In a drone's spray head, a motor in a pod drives a spinning disc below it. Liquid must reach the disc without creeping up to the motor. Design the piece that closes the pod and separates the two.

Datum: centre of the pod's lower face; depths run downward. In mm:

- Pod: 40 diameter, open below, with M3 threads 22 either side of the axis.
- Shaft: 6 diameter, on the axis, up to 16,000 rpm.
- Disc hub: 10 diameter, its top at depth 30.
- Liquid inlet: an acetal ring, 30 diameter, its top face at depth 19. It has a 25 chamber, and a 16 outlet round the shaft that ends at depth 27. It must join this piece permanently and without leaks.
- Exposure: pesticides, fertiliser and daily rinsing.
- Volume: 8,000 a year.

Acetal resists the liquids, and being the same plastic as the inlet it can be welded to it ultrasonically. The piece is round and open at the top, so it moulds in a simple two-part tool.

A cone with walls of about 2.6 mm narrows from the pod's 40 mm to the inlet's 30 mm. Its 2 mm floor at depth 19 is the roof of the liquid chamber. A ring under the floor, 2 mm deep, centres the inlet and is welded to it by a shear joint. Its lowest 0.5 mm is 24.7 mm across to lead in. Above that it widens at 45° to 25.6 mm, so that it melts its way into the chamber's wall by 0.3 mm a side. A plain 24.7 mm ring between flat faces can't be relied on to seal: it is 0.15 mm a side loose in the chamber, so nothing concentrates the ultrasonic energy. For welding, the inlet is held round its outside so that its wall can't spread, and the horn reaches into the cone and presses on the floor above the ring.

From the floor a sleeve runs down round the shaft to depth 28, past the inlet's outlet. Liquid falls outside it, onto the disc. The bore is about 7.6 mm at its end, which leaves 0.8 mm round the spinning shaft. The 10 mm hub lies 2 mm below and covers that bore, so splashes are flung outward instead of up.

Two ears take M3 screws. The cone is relieved beside them for the heads.

The model, in CadQuery:

```python
"""Atomizer feed. z points up, and the centre of the pod's lower face, the brief's datum, lies at z = -152."""

import cadquery as cq

SIDES = (-1, 1)
WALL = 2.5  # mouldings and die castings
DRAFT = 1
CLEAR = {3: 3.4, 4: 4.5, 5: 5.5, 6: 6.6}  # clearance holes, ISO 273 medium
POD_D, POD_BOTTOM, POD_SCREW_Y = 40, -152, 22
FEED_D = 30
CHAMBER_D = 25
FEED_FLOOR = -171
FEED_BOTTOM = -179
POD_SCREWS = [(0, side * POD_SCREW_Y) for side in SIDES]


def turned(profile):
    """Revolves corners (radius, z) about z."""
    return cq.Workplane("XZ").polyline(profile).close().revolve(360, (0, 0, 0), (0, 1, 0))


def below(z):
    """A workplane at height z that faces down."""
    return cq.Workplane("back", origin=(0, 0, z))


lip = POD_BOTTOM - WALL
chamber_r = CHAMBER_D / 2

body = turned([(0, POD_BOTTOM), (POD_D / 2, POD_BOTTOM), (POD_D / 2 - 0.1, lip), (FEED_D / 2, FEED_FLOOR), (0, FEED_FLOOR)])

ear_outline = cq.Sketch().rect(8, 2 * POD_SCREW_Y + 8).vertices().fillet(3.5)
ears = below(POD_BOTTOM).placeSketch(ear_outline).extrude(POD_BOTTOM - lip, taper=2)

# sleeve that keeps the liquid off the shaft
sleeve = below(FEED_FLOOR).circle(10.6 / 2).extrude(FEED_FLOOR - FEED_BOTTOM + 1, taper=DRAFT)

# shear joint: leads into the inlet's chamber, then melts 0.3 into its wall
shear_joint = turned([
    (chamber_r - 1.5, FEED_FLOOR),
    (chamber_r + 0.3, FEED_FLOOR),
    (chamber_r + 0.3, FEED_FLOOR - 1.05),
    (chamber_r - 0.15, FEED_FLOOR - 1.5),
    (chamber_r - 0.15, FEED_FLOOR - 2),
    (chamber_r - 1.5, FEED_FLOOR - 2),
])

feed_hollow = turned([
    (0, POD_BOTTOM),
    (POD_D / 2 - 2.2, POD_BOTTOM),
    (FEED_D / 2 - 2, FEED_FLOOR + 2),
    (3.9, FEED_FLOOR + 2),
    (3.8, FEED_BOTTOM - 1),
    (0, FEED_BOTTOM - 1),
])

screw_holes = below(POD_BOTTOM).pushPoints(POD_SCREWS).circle(CLEAR[3] / 2).extrude(POD_BOTTOM - lip)
head_reliefs = below(lip).pushPoints(POD_SCREWS).circle(6 / 2).extrude(lip - FEED_FLOOR, taper=-DRAFT)

result = (
    body.union(ears)
    .union(sleeve)
    .union(shear_joint)
    .cut(feed_hollow)
    .cut(screw_holes)
    .cut(head_reliefs)
)
```
